A push button on a telephone's wooden ledge needs a guide for its stem, which must also stop the stroke. Take the top of the ledge as zero.

- Ledge: mahogany, 8.3 mm thick here, with an 8 mm hole. Below it is a well 11 mm across.
- Stem: 6 mm diameter, bright metal, sliding vertically. It carries a bead 8 mm across, whose underside is at +4.5 mm at rest. It must stop after 2.5 mm.
- Under the ledge, a collar 10 mm across on the stem's lower end rests against the wood at the top of the well. Nothing may hold it off.

A hard push is 50 N. The part is in plain view beside nickel-plated fittings, indoors. One per telephone, 2,000 a year.

A sliding stem would wear a bare wooden hole, and the bead would bruise the ledge. A flanged bush deals with both. It is turned from free-machining brass in one chucking and nickel-plated to match its neighbours.

The bore is 6.2 mm, which gives the 6 mm stem 0.2 mm of play. The shank is 7.96 mm, for gluing into the 8 mm hole. It is 7.8 mm long, so it ends 0.5 mm short of the well and the collar below seats on wood.

The flange stands 2 mm high, where the bead must stop. At 50 N the bead presses on the ring between the bore and its own edge, 20 mm², with 2.5 MPa. The flange is 11 mm across and spreads the push over about 45 mm² of wood, or 1.1 MPa. Its upper edge is rounded by 1 mm.

CAD program (FreeCAD, mm):

```python
"""Button bush."""

import FreeCAD as App
import Part
from FreeCAD import Vector

DESK_T = 18
BUSH_H = 2
BUTTON_WELL = 9.7

depth = DESK_T - BUTTON_WELL - 0.5

flange = Part.makeCylinder(5.5, BUSH_H)
top_edges = [e for e in flange.Edges if e.BoundBox.ZMin > BUSH_H / 2]
flange = flange.makeFillet(1, top_edges)

barrel = Part.makeCylinder(3.98, depth, Vector(0, 0, -depth))
bore = Part.makeCylinder(3.1, depth + BUSH_H, Vector(0, 0, -depth))

result = flange.fuse(barrel).cut(bore)

Part.show(result)
```
